- Shields a rear-facing camera and its bracket from drips and from knocks against the pipe.
- Datum: top of the mounting block, at the barrel's rear face. The block is 30 wide and runs from 42 forward to 50 aft.
- Fixing: two M5 threads on the centre line, 30 forward and 14 aft.
- Camera: looks aft; its window is 50 aft and its axis 25 below the block's top. Cover it by at least 60 beyond the window, and keep the view straight back open.
- Bracket: levers and struts beside the block are 48.8 across. The levers run on ahead of the block; from 48 forward their top edge is 13 below the block's top. Screw heads 54.3 across lie from 20.2 below the top downward.
- Room: 70 wide, from 60 forward to 130 aft.
- Wet sewer. 60 a year.

A thin shield that gets knocked should dent and not crack, so I fold it from 1.9 mm stainless 304. It is laser-cut flat and takes three bends.

The top runs to 119 aft, 69 beyond the window. Two sides, 55 apart inside, clear the struts by 3.1 on each side. They are 20 deep, so they end just above the struts' screw heads and a key still reaches these. At the rear the sides drop to 34. The view straight back stays open, because no bend crosses the rear end.

A 12 mm lip turns down at the front and stiffens that edge. It ends 1 above the levers, so it can't be deeper. The inner bend radius is 2, about the sheet's thickness, for all three bends. Two 5.5 mm holes take the screws from above.

CAD program (build123d, mm):

```python
"""Roof."""

import math
from build123d import *

ROOF_SHEET = 1.9
ROOF_Y, ROOF_HALF, ROOF_BEND, ROOF_DROP, ROOF_LIP, ROOF_SCREWS = (-46, 119), 27.5, 2, (20, 34), 12, [(0, -30), (0, 14)]
CUT = Mode.SUBTRACT
AXES = {"X": Vector(1, 0, 0), "Y": Vector(0, 1, 0), "Z": Vector(0, 0, 1)}


def point(axis, level, u, v):
    return Vector({"X": (level, u, v), "Y": (u, level, v), "Z": (u, v, level)}[axis])


def on(way, level, points=((0, 0),)):
    """Places on the face at that level which looks that way, z out of the face."""
    axis = way[1]
    normal = AXES[axis] * (1 if way[0] == "+" else -1)
    return [Location(Plane(point(axis, level, u, v), AXES["Y" if axis == "X" else "X"], normal)) for u, v in points]


def sketch(axis, level, corners):
    """A face through corners (u, v); a third number rounds the corner, or chamfers it if negative."""
    spots = [point(axis, level, *corner[:2]) for corner in corners]
    turns = []
    for k, here in enumerate(spots):
        size = corners[k][2] if len(corners[k]) > 2 else 0
        back, ahead = (spots[k - 1] - here).normalized(), (spots[(k + 1) % len(spots)] - here).normalized()
        half = math.radians(back.get_angle(ahead)) / 2
        run = size / math.tan(half) if size > 0 else -size
        crown = here + (back + ahead).normalized() * (size / math.sin(half) - size) if size > 0 else None
        turns.append((here + back * run, crown, here + ahead * run))
    edges = []
    for k, (start, crown, end) in enumerate(turns):
        if (start - turns[k - 1][2]).length > 1e-6:
            edges.append(Edge.make_line(turns[k - 1][2], start))
        if crown is not None:
            edges.append(Edge.make_three_point_arc(start, crown, end))
        elif (end - start).length > 1e-6:
            edges.append(Edge.make_line(start, end))
    return Face(Wire(edges))


def pad(axis, start, end, corners, mode=Mode.ADD):
    extrude(sketch(axis, min(start, end), corners), abs(end - start), dir=AXES[axis], mode=mode)


def half_section(steps):
    """The half section of a round piece, from steps (diameter, z, corner)."""
    return sketch("Y", 0, [(step[0] / 2, *step[1:]) for step in steps])


def sink(places, steps):
    tool = Solid.revolve(half_section(steps), 360, Axis.Z)
    add([place * tool for place in places], mode=CUT)


def bore(places, diameter, depth, lead=0):
    mouth = [(diameter + 2 * lead, 0), (diameter, -lead)] if lead else [(diameter, 0)]
    sink(places, [(0, 0), *mouth, (diameter, -depth), (0, -depth)])


front, rear = ROOF_Y
half, inner, outer = ROOF_HALF + ROOF_SHEET, ROOF_BEND, ROOF_BEND + ROOF_SHEET
short, long = ROOF_DROP
with BuildPart() as part:
    pad("Y", front, rear, [(-half, -long), (-ROOF_HALF, -long), (-ROOF_HALF, 0, inner), (ROOF_HALF, 0, inner), (ROOF_HALF, -long), (half, -long), (half, ROOF_SHEET, outer), (-half, ROOF_SHEET, outer)])
    pad("X", -half, half, [(front, -short), (rear - 22, -short), (rear - 12, -long), (front, -long)], CUT)
    lip = front - 2 - inner
    pad("X", inner - ROOF_HALF, ROOF_HALF - inner, [(front, 0), (lip, 0, inner), (lip, -ROOF_LIP), (lip - ROOF_SHEET, -ROOF_LIP), (lip - ROOF_SHEET, ROOF_SHEET, outer), (front, ROOF_SHEET)])
    bore(on("+Z", ROOF_SHEET, ROOF_SCREWS), 5.5, ROOF_SHEET)

result = part.part
```
